Batteries and electrics of an outdoor lifter need a cover over the left half of their tub. The datum is the deck's front edge in the machine's middle; the deck rises 7.2° to the rear. With its cover on, the tub is 300 mm wide from the middle, 341 mm deep in front, and ends at a leaning wall, about 415 mm back at the floor and 575 at the deck. M6 threads wait in the side at 20, 250 and 480 mm back and 121, 324 and 125 down, and under the deck at five points: 20, 127, 216, 329 and 558 back along it, and 150, 9, 62, 225 and 205 from the middle. The second, third and fourth of these are in a loose brace that joins the deck's halves, all other threads in welded tabs. The tabs' faces lie 298 from the middle in the side, and 2 below the deck's top. Two actuators move through the deck between 255 and 355 mm back, out to 140 from the middle. The mast, 115 to each side, begins 432 back. A leg's root fills the lower front corner, 88 back and from 245 down. The cover must come off for service. It bears only its own weight and knocks; 120 a year.

Rain would find a joint along the top edge, so side and deck are one piece of 2 mm DC01 sheet with a single bend. At this volume, laser cutting and one stroke of the brake need no tooling.

The deck half stops 0.5 mm short of the middle, so the opposite half can be removed by itself. Its opening runs from 240 to 365 mm back and 161 mm out, which clears the moving actuators. The notch for the mast starts at 424 and is 118 mm wide. Between the two, a tongue 59 mm wide reaches 118 mm to the middle. With nothing under it, a push of 100 N on its tip would make 100 x 118 / (59 x 2² / 6) = 300 N/mm², and DC01 yields at 280 or less, so a knock could bend it for good. Two 6.6 mm holes, 394 back and 15 and 140 from the middle, therefore take M6 screws into a tapped steel strap 40 x 5 mm under both halves' tongues. The strap hangs from its outer screws, 280 mm apart, and the same push makes 100 x 280 / 4 / (40 x 5² / 6) = 42 N/mm² in it. While one half is off, the other's tongue must not be leaned on. The strap, 304 mm long with four M6 threads, is asked of the brace's designer, and the same two holes are asked of the right half's. In the side, the lower front corner is cut away 96 mm back and from 237 down, round the leg's root. The three holes for the loose brace are 6.6 mm too. That is a float of 0.3 mm each way for an M6 screw, too little for the five threads on welded tabs, which can easily stand 1 mm off. These five holes are therefore 9 mm, which gives 1.5 mm each way, with washers 18 mm wide under the screws' heads. There is also a 25 mm hole in the side for a snap-in plug. The cover is powder-coated.

CAD program (FreeCAD, mm):

```python
"""Left cover. The origin is the deck's front edge in the machine's middle. x points forward along the deck, y to the left and z square to the deck, so the part is drawn with its deck level, 7.2 degrees from its place.
The side view's points, such as PIVOT and LEG_NOTCH, count from the front axle and the floor; on_deck() brings them here."""

import math
import FreeCAD as App
import Part
from FreeCAD import Vector

CLEAR = {3: 3.4, 4: 4.5, 5: 5.5, 6: 6.6, 8: 9, 10: 11, 12: 13.5}  # screw holes
PIVOT, LEAN = (-1015, 1290), 21.5
FLOOR_Z, WALL_T, FRAME_T = 158, 5, 8  # height of the floor plate's underside; two thicknesses
FLOOR_TOP = FLOOR_Z + WALL_T
BULKHEAD_X = -220
TUB_FRONT = BULKHEAD_X - FRAME_T
TUB_HALF, COVER_T, COVER_R = 300, 2, 2
DECK_Z, DECK_SLOPE = 499, 7.2
DECK_OPENING, DECK_NOTCH = (-365, -240, 161), (-424, 118)  # for the lift actuators and the mast: along the deck, half width
BRACE_SCREWS = ((-127, 9), (-216, 62), (-329, 225))
STRAP_SCREWS = ((-394, 15), (-394, 140))  # for the strap under the tongues, between opening and notch
WALL_AT = -60
LEG_NOTCH = (-316, 262)
COVER_PLUG_AT, COVER_PLUG = (-519, 451), 25  # in the left cover
TAB, TAB_T = 24, 8  # tapped tabs for the covers
TAB_HOLE = 9  # for M6 with washers 18 wide, since a welded tab can stand 1 off
TAB_Z, TAB_X, TAB_W, DECK_TAB_Y = 378, -470, -968, (150, 205)


def sin(a):
    return math.sin(math.radians(a))


def cos(a):
    return math.cos(math.radians(a))


def tan(a):
    return math.tan(math.radians(a))


def polar(centre, r, a):
    return centre[0] + r * cos(a), centre[1] + r * sin(a)


def mast_x(depth, z):
    """Where the mast's plane at that depth passes the height z."""
    return PIVOT[0] + depth / cos(LEAN) + (PIVOT[1] - z) * tan(LEAN)


def on_deck(x, z):
    """A point of the side view, along and above the deck."""
    x, z = x - BULKHEAD_X, z - DECK_Z
    return x * cos(DECK_SLOPE) - z * sin(DECK_SLOPE), x * sin(DECK_SLOPE) + z * cos(DECK_SLOPE)


def deck_meets(depth, below):
    """Where the mast's plane at that depth lies so far below the deck, along the deck."""
    (a, p), (b, q) = on_deck(mast_x(depth, 0), 0), on_deck(mast_x(depth, DECK_Z), DECK_Z)
    return a + (b - a) * (-below - p) / (q - p)


SIDE_SCREWS = ((TUB_FRONT - TAB / 2, TAB_Z), (TAB_X, FLOOR_TOP + TAB / 2), polar(polar(PIVOT, WALL_AT + WALL_T + TAB / 2, LEAN), TAB_W, 90 + LEAN))
DECK_SCREWS = tuple(zip(((COVER_T + 0.5) * sin(DECK_SLOPE) - FRAME_T * cos(DECK_SLOPE) - TAB / 2, deck_meets(WALL_AT + WALL_T, COVER_T + TAB_T) + TAB / 2), DECK_TAB_Y))


def outline(*corners):
    """A polygon; a third number rounds that corner."""
    points = [Vector(c[0], c[1], 0) for c in corners]
    spots = []
    for i, c in enumerate(corners):
        p = points[i]
        if len(c) > 2:
            r = c[2]
            u = (points[i - 1] - p).normalize()
            v = (points[(i + 1) % len(points)] - p).normalize()
            half_angle = u.getAngle(v) / 2
            reach = r / math.tan(half_angle)
            middle = p + (u + v).normalize() * (r / math.sin(half_angle) - r)
            spots.append((p + u * reach, middle, p + v * reach))
        else:
            spots.append((p,))
    edges = []
    for i, spot in enumerate(spots):
        edges.append(Part.makeLine(spots[i - 1][-1], spot[0]))
        if len(spot) > 1:
            edges.append(Part.Arc(*spot).toShape())
    return Part.Face(Part.Wire(edges))


def holes(d, *points):
    """Cutters through a sheet that lies on the XY plane."""
    return [Part.makeCylinder(d / 2, COVER_T + 2, Vector(x, y, -1)) for x, y in points]


def sector(x, centre, inner, outer, start, end):
    """A piece of a ring, square to the x axis."""
    arcs = [
        Part.Arc(*[Vector(x, *polar(centre, r, a)) for a in (start, (start + end) / 2, end)]).toShape()
        for r in (inner, outer)
    ]
    lines = [
        Part.makeLine(Vector(x, *polar(centre, inner, a)), Vector(x, *polar(centre, outer, a)))
        for a in (start, end)
    ]
    return Part.Face(Part.Wire([arcs[0], lines[1], arcs[1], lines[0]]))


bend = COVER_R + COVER_T
front, back = -bend * tan(DECK_SLOPE), deck_meets(WALL_AT, bend)
low, notch = FLOOR_Z, LEG_NOTCH

# side sheet, drawn flat and then stood up
side = outline((front, -bend), (back, -bend), on_deck(mast_x(WALL_AT, low), low), on_deck(notch[0], low), (*on_deck(*notch), 5), on_deck(BULKHEAD_X, notch[1]))
side = side.extrude(Vector(0, 0, COVER_T))
side = side.cut(holes(TAB_HOLE, *[on_deck(*p) for p in SIDE_SCREWS]) + holes(COVER_PLUG, on_deck(*COVER_PLUG_AT)))
upright = App.Placement(Vector(0, TUB_HALF, 0), App.Rotation(Vector(1, 0, 0), 90))
side = side.transformed(upright.toMatrix())

# deck sheet
edge, seam, (a, b, wide), (c, mast) = TUB_HALF - bend, 0.5, DECK_OPENING, DECK_NOTCH
half = [(front, edge), (back, edge), (back, mast), (c, mast, 3), (c, seam), (a, seam), (a, wide, 10), (b, wide, 10), (b, seam), (front, seam)]
deck = outline(*half).extrude(Vector(0, 0, COVER_T))
deck = deck.cut(holes(TAB_HOLE, *DECK_SCREWS) + holes(CLEAR[6], *(BRACE_SCREWS + STRAP_SCREWS)))
deck = deck.translated(Vector(0, 0, -COVER_T))

# bend between them
corner = sector(back, (edge, -bend), COVER_R, bend, 0, 90).extrude(Vector(front - back, 0, 0))

cover = deck.fuse([corner, side]).removeSplitter()

result = cover
Part.show(result)
```
